- Job: carry heat from a drone's motor controller board to the metal cover below it, and press the board up against its four posts.
- Board: round, 65 mm across. Its underside lies 2.1 mm above the cover when closed.
- Cover screws: four of 2.9 mm, on a 26 mm radius at 45° to the board's axes.
- Solder joints stand out from the board in two rows: two joints 7.8 mm apart at x = -14 mm, and three at the same pitch at x = 13.5 mm. They carry 44 V and may not be pressed toward the cover.
- Heat: about 12 W in hover, with no more than 10 °C lost across the gap.
- Vibration and damp air.
- Needed: 320 a year.

A gap that must carry heat, insulate and push calls for a soft, heat-conducting silicone sheet. It is cut by laser, so the holes need no die.

The sheet is 2.5 mm thick. In a 2.1 mm gap it is squeezed by 0.4 mm, or 16%, which keeps it in contact and holds the board on its posts.

The disc matches the board at 65 mm. Four 6 mm holes clear the screws. Two slots 6 mm wide surround the solder rows, so the joints stand in air. About 3,000 mm² is left. With a grade of 1.5 W/m K the loss is 12 × 0.0021 / (1.5 × 0.0030) = 5.6 °C.

The model, in FreeCAD:

```python
"""Thermal pad."""

import math
import FreeCAD as App
import Part
from FreeCAD import Vector

COVER_SCREW_R = 26
PAD_T = 2.5
ESC_D = 65
ESC_SUPPLY_X, ESC_PHASE_X, ESC_PITCH = -14, 13.5, 7.8  # rows of solder holes
DIAGONALS = (45, 135, 225, 315)


def polar(r, angle):
    """The point r along the given direction."""
    a = math.radians(angle)
    return Vector(r * math.cos(a), r * math.sin(a), 0)


def slot(x, length, width):
    """A slot along y, centred on (x, 0), length between its end centres."""
    h, r = length / 2, width / 2
    a, b = Vector(x + r, -h, 0), Vector(x + r, h, 0)
    c, d = Vector(x - r, h, 0), Vector(x - r, -h, 0)
    wire = Part.Wire([
        Part.LineSegment(a, b).toShape(),
        Part.Arc(b, Vector(x, h + r, 0), c).toShape(),
        Part.LineSegment(c, d).toShape(),
        Part.Arc(d, Vector(x, -h - r, 0), a).toShape(),
    ])
    return Part.Face(wire).extrude(Vector(0, 0, PAD_T))


COVER_SCREWS = [polar(COVER_SCREW_R, a) for a in DIAGONALS]

result = Part.makeCylinder(ESC_D / 2, PAD_T)
for p in COVER_SCREWS:
    result = result.cut(Part.makeCylinder(3, PAD_T, p))
for x, holes in ((ESC_SUPPLY_X, 2), (ESC_PHASE_X, 3)):
    result = result.cut(slot(x, (holes - 1) * ESC_PITCH, 6))

Part.show(result)
```
